- Joins up to three stranded cables, 11.9 to 20.7 mm bare, to one 800 A breaker pole. Each is clamped separately.
- Datum: strap face, midway between its two holes, which are 36.5 mm apart across the pole. Strap flat: 50 mm wide, 30 mm along the cable.
- Fixing: two M6 x 16 button-head bolts (head 10.5 x 3.3 mm) on 1 mm conical washers, driven from the front through the 6.35 mm strap into a nut plate.
- Pocket: 61 mm wide, with a rounded rail each side, 1 mm high and 5 mm wide, at height 32 mm.
- Clamping: three 5/8-18 UNF screws, 25.4 mm long with a 14 mm flat point, in line with the strap holes and within 22 mm of the middle. Each is tightened to 50 N m and pushes with up to 21 kN.
- Height available: 85 mm, open screws included.
- Copper or aluminium strands; indoor air, up to 90 °C.
- 30,000 a year. Low weight matters.

Three 21.7 mm ports won't fit side by side in 61 mm, so I set them in a triangle, two below and one above. All three run straight through, which suits a hollow 6061-T6 extrusion, sawn, faced to 25.4 mm and tin plated. Copper would weigh over three times as much.

The outer screws stand 19.8 mm from the middle. Just over 1 mm closer in, their threads would break into the upper port; as it is, 1.0 mm of wall remains, which will yield a little at first tightening. Each lower floor slopes 12° to a seat under its screw, so a thin cable lies under the point and not partly beside it.

The bolts go in through the outer screw holes. Their 11 mm counterbores leave 2.8 mm of floor, which gives the bolts 5.8 mm in the nut plate and keeps the heads below the cable seats. Side grooves about 1.1 mm deep clear the rails. Their roots, and the pad's, have 3.5 mm radii because they carry clamp force.

The part in FreeCAD (millimetres):

```python
"""Lug body: x across the pole, y up from the strap face, z along the cables from one end.

The brief's datum, midway between the strap holes, is at (0, 0, SCREW_Z).
"""

import FreeCAD as App
import Part
from FreeCAD import Vector
from math import radians, sin, tan

LUG_L, LUG_W, LUG_H = 25.4, 60.4, 71.5
PAD_W, PAD_ROOT_W, PAD_H = 46.5, 52, 4.7  # bears on the breaker's terminal strap
SHOULDER_H = 42.2
TOWER_W = 23
SWELL_W, SWELL_H, NECK_H = 32.6, 51.5, 58  # the tower widens round the upper port
GROOVE_H, GROOVE_W, GROOVE_DEEP = 32, 7.5, 1.3  # for rails in the breaker's pocket
CORNER_R, ROOT_R = 1, 3.5  # the roots of pad and grooves carry the clamp force
PORT_D, PORT_CHAMFER = 21.7, 0.5  # UL 486A-486B cables, 3/0 AWG to 500 kcmil (11.9 to 20.7)
LOW_PORT_Y, TOP_PORT_Y, WEB, PORT_R = 19.4, 42.8, 9.8, 9.5
SEAT_SLOPE = 12  # a lower port's floor falls to a seat that holds a small cable under the screw
SCREW_X, SCREW_Z = 19.8, 14.7
THREAD_D = 25.4 * 5 / 8
TAP_DRILL = 14.5
MOUTH_D, MOUTH_END_R = 17.7, 2.5
TAP_END, DRILL_END, DRILL_POINT = 10.8, 8.5, 140  # the outer threads run down the port walls
BOLT_SPAN, BOLT_HOLE = 36.5, 6.6  # two M6 bolts to the terminal, put in and driven through the outer screw holes
COUNTERBORE_D, COUNTERBORE_Y = 11, 2.8  # the heads lie 0.5 under the cable seats
BOLT_XS = (-BOLT_SPAN / 2, BOLT_SPAN / 2)
LOW_ROOF = LOW_PORT_Y + PORT_D / 2
LOW_WALL = WEB / 2 + PORT_D
X, Y, Z = Vector(1, 0, 0), Vector(0, 1, 0), Vector(0, 0, 1)


def mirrored(half):
    """The mirror image of (x, y, radius) corners."""
    return [(-x, y, r) for x, y, r in reversed(half)]


def both_sides(half):
    """The right half of an outline, continued by its mirror image."""
    return half + mirrored(half)


def rounded_face(corners):
    """A face bounded by a polygon of (x, y, radius) corners."""
    points = [Vector(x, y, 0) for x, y, r in corners]
    arcs = []
    for i, (x, y, r) in enumerate(corners):
        p = points[i]
        back = (points[i - 1] - p).normalize()
        ahead = (points[(i + 1) % len(points)] - p).normalize()
        half_angle = back.getAngle(ahead) / 2
        inward = (back + ahead).normalize()
        run = r / tan(half_angle)
        arcs.append((p + back * run, p + inward * (r / sin(half_angle) - r), p + ahead * run))
    edges = []
    for i, arc in enumerate(arcs):
        edges.append(Part.LineSegment(arcs[i - 1][2], arc[0]).toShape())
        edges.append(Part.Arc(*arc).toShape())
    return Part.Face(Part.Wire(edges))


def point_length(d):
    return d / 2 / tan(radians(DRILL_POINT / 2))


def drilled(drill_d, deep, thread_d=0, thread_deep=0, mouth_d=0):
    """The room of a drilled, tapped and countersunk hole, along +z."""
    hole = Part.makeCylinder(drill_d / 2, deep)
    hole = hole.fuse(Part.makeCone(drill_d / 2, 0, point_length(drill_d), Vector(0, 0, deep)))
    if thread_d:
        hole = hole.fuse(Part.makeCylinder(thread_d / 2, thread_deep))
    if mouth_d:
        hole = hole.fuse(Part.makeCone(mouth_d / 2, 0, mouth_d / 2))
    return hole.removeSplitter()


def lug_section():
    """The extruded section with its three cable ports."""
    side = LUG_W / 2
    outline = rounded_face(both_sides([
        (PAD_W / 2, 0, CORNER_R), (PAD_ROOT_W / 2, PAD_H, ROOT_R), (side, PAD_H, CORNER_R),
        (side, GROOVE_H - GROOVE_W / 2, CORNER_R), (side - GROOVE_DEEP, GROOVE_H, ROOT_R),
        (side, GROOVE_H + GROOVE_W / 2, CORNER_R),
        (side, SHOULDER_H, CORNER_R), (SWELL_W / 2, SHOULDER_H, CORNER_R), (SWELL_W / 2, SWELL_H, CORNER_R),
        (TOWER_W / 2, NECK_H, CORNER_R), (TOWER_W / 2, LUG_H, CORNER_R)]))
    # a lower port is a rounded wedge about the largest cable
    slope = radians(SEAT_SLOPE)
    run = PORT_D / 2 * (1 + 1 / tan(slope / 2))
    wedge = [
        (LOW_WALL - run, LOW_ROOF, PORT_D / 2),
        (LOW_WALL, LOW_ROOF - run * tan(slope), LOW_WALL - SCREW_X),
        (LOW_WALL, LOW_ROOF, PORT_R)]
    top_port = both_sides([
        (PORT_D / 2, TOP_PORT_Y - PORT_D / 2, PORT_R),
        (PORT_D / 2, TOP_PORT_Y + PORT_D / 2, PORT_R)])
    ports = [rounded_face(corners) for corners in (wedge, mirrored(wedge), top_port)]
    return outline.cut(ports).Faces[0]


outer_hole = drilled(TAP_DRILL, LUG_H - DRILL_END, THREAD_D, LUG_H - TAP_END)  # a threaded scallop in the tower
tower_hole = drilled(TAP_DRILL, LUG_H - TOP_PORT_Y, THREAD_D, LUG_H - TOP_PORT_Y, MOUTH_D)

# a shoulder's countersink runs out before the tower
r = MOUTH_D / 2 - MOUTH_END_R
mouth = Part.makeCone(MOUTH_D / 2, r, MOUTH_END_R, Vector(), Z, 180).rotated(Vector(), Z, -90)
mouth_end = Part.makeCone(MOUTH_END_R, 0, MOUTH_END_R, Vector(), Z, 180).rotated(Vector(), Z, 90)
mouth = mouth.fuse([mouth_end.translated(Y * -r), mouth_end.translated(Y * r)]).removeSplitter()

body = lug_section().extrude(Z * LUG_L)
ends = [face for face in body.Faces if face.BoundBox.ZLength < 0.01]
port_edges = [edge for end in ends for wire in end.Wires if not wire.isSame(end.OuterWire) for edge in wire.Edges]
body = body.makeChamfer(PORT_CHAMFER, port_edges)

down = App.Rotation(X, 90)
body = body.cut(tower_hole.transformed(App.Placement(Vector(0, LUG_H, SCREW_Z), down).toMatrix()))
for x, turn in ((SCREW_X, 0), (-SCREW_X, 180)):
    turned = down * App.Rotation(Z, turn)
    body = body.cut(outer_hole.transformed(App.Placement(Vector(x, LUG_H, SCREW_Z), turned).toMatrix()))
    body = body.cut(mouth.transformed(App.Placement(Vector(x, SHOULDER_H, SCREW_Z), turned).toMatrix()))
for x in BOLT_XS:
    top = Vector(x, LOW_PORT_Y, SCREW_Z)
    body = body.cut(Part.makeCylinder(COUNTERBORE_D / 2, LOW_PORT_Y - COUNTERBORE_Y, top, -Y))
    body = body.cut(Part.makeCylinder(BOLT_HOLE / 2, LOW_PORT_Y, top, -Y))

result = body.removeSplitter()
Part.show(result)
```
